Part of a geared wheel hub: it carries the motor's ring of magnets on two bearings and drives the sun gear.

Datum: the face toward the gears; distances run toward the motor.
- Magnet ring: bore 100, outside 106, its end at 2.
- Sun gear: its 21 teeth of module 1, turned down to Ø21.56, enter from 0 to 6.
- Bearings: two 6902 (15 × 28 × 7), side by side from 7 to 21. Their outer rings turn.
- Encoder ring: bore 34.04, from 16 to 21, with Ø48 of room around it.
- Planet gears turn 2 mm before the datum face. From radius 45.5 outward, the ring gear turns 1 mm before it. From radius 34 outward, fixed windings begin at 7.
- 705 rpm, 8.2 N m at peak.
- 1,200 a year; closed hub with grease.

Between planets and windings there are 9 mm, and the disc takes 5 of them, with 2 mm left on each side; at its edge, the ring gear leaves it 1 mm. A flange of Ø106 and 2 mm stops the magnet ring, and a spigot of Ø99.96 centres it. The hub is Ø34 for the encoder ring and reaches to 21, around a bearing bore of Ø27.99: the outer rings turn, so they are pressed. A lip at 6 to 7 stops them. In aluminium the press of 0.01 is gone once the hub is some 30 °C warmer, so retaining compound holds them too.

The disc is turned from 6061, with the magnet and bearing seats cut in one chucking, because the magnets run close to the stator. The sun's own teeth serve as the spline, so the disc gets matching gaps by broach over 6 mm. At peak each of 21 teeth bears about 38 N on 7 mm², some 5 MPa, so aluminium will do. Six 20 mm holes on radius 34 take 25 g out of the web.

CAD program (CadQuery, mm):

```python
"""Rotor disc. The datum face, toward the gears, lies at z = -13; +z runs toward the motor."""

from math import acos, cos, dist, pi, radians, sin, tan
import cadquery as cq

SEAT = 0.01  # a ball bearing's turning ring is pressed (k5, N7), and its standing ring slides by as much (g6, H7)
PLAY = 0.04  # running, sliding and glued fits
MODULE = 1
SUN_TEETH = 21
SPLINE_BORE, SPLINE_GAPS = 19.2, dict(dedendum=1.0, addendum=0.33, thinner=-0.1)  # the sun's teeth, turned down, are its spline in the rotor disc
HUB_ROTOR_BEARING, HUB_ROTOR_BEARING_Z = (15, 28, 7), (-6, 1)  # 6902
MAGNET_RING_D = 106
MAGNET_RING_BORE = 100
DISC_Z = (-13, -11, -8)
DISC_HUB = 34
ROTOR_DISC = [(SPLINE_BORE, DISC_Z[0], 0.5), (MAGNET_RING_D, DISC_Z[0], 0.3), (MAGNET_RING_D, DISC_Z[1]), (MAGNET_RING_BORE - PLAY, DISC_Z[1]), (MAGNET_RING_BORE - PLAY, DISC_Z[2], 0.5), (DISC_HUB, DISC_Z[2]),
              (DISC_HUB, 8, 0.5), (HUB_ROTOR_BEARING[1] - SEAT, 8, 0.5), (HUB_ROTOR_BEARING[1] - SEAT, HUB_ROTOR_BEARING_Z[0]), (24, HUB_ROTOR_BEARING_Z[0]), (24, -7), (SPLINE_BORE, -7)]


def toward(a, b, length):
    return tuple(p + (q - p) * length / dist(a, b) for p, q in zip(a, b))


def half_section(corners):
    """Radius and height of each point of a turned profile, with its chamfers cut."""
    points, out = [(c[0] / 2, c[1]) for c in corners], []
    for k, (point, (_, _, *edge)) in enumerate(zip(points, corners)):
        if edge:
            out += [toward(point, neighbour, edge[0]) for neighbour in (points[k - 1], points[(k + 1) % len(points)])]
        else:
            out.append(point)
    return out


def level(z):
    return cq.Workplane("XY", origin=(0, 0, z))


def tooth_flanks(teeth, root, tip, thinner):
    """For each tooth of an involute wheel, its two flanks as points from root to tip and back. A tooth stands on +x."""
    pitch_r, angle = MODULE * teeth / 2, radians(20)
    base = pitch_r * cos(angle)

    def half_angle(r):
        a = acos(min(base / r, 1))
        return (pi * MODULE / 2 - thinner) / (2 * pitch_r) + tan(angle) - angle - tan(a) + a

    def polar(r, a):
        return (r * cos(a), r * sin(a))

    radii = [root, base, pitch_r, tip]
    return [([polar(r, 2 * pi * k / teeth - half_angle(r)) for r in radii], [polar(r, 2 * pi * k / teeth + half_angle(r)) for r in radii[::-1]]) for k in range(teeth)]


def gear(teeth, z, dedendum, addendum, thinner):
    root, tip = MODULE * (teeth / 2 - dedendum), MODULE * (teeth / 2 + addendum)
    flanks = tooth_flanks(teeth, root, tip, thinner)
    outline = level(z).moveTo(*flanks[0][0][0])
    for k, (up, down) in enumerate(flanks):
        if k > 0:
            outline = outline.lineTo(*up[0])
        outline = (
            outline.lineTo(*up[1])
            .threePointArc(up[2], up[3])
            .lineTo(*down[0])
            .threePointArc(down[1], down[2])
            .lineTo(*down[3])
        )
    return outline.close()


disc = cq.Workplane("XZ").polyline(half_section(ROTOR_DISC)).close().revolve(360, (0, 0, 0), (0, 1, 0))
disc = disc.cut(gear(SUN_TEETH, DISC_Z[0], **SPLINE_GAPS).extrude(7))
disc = disc.cut(level(DISC_Z[0]).polarArray(34, 0, 360, 6).circle(20 / 2).extrude(DISC_Z[2] - DISC_Z[0]))

result = disc
```
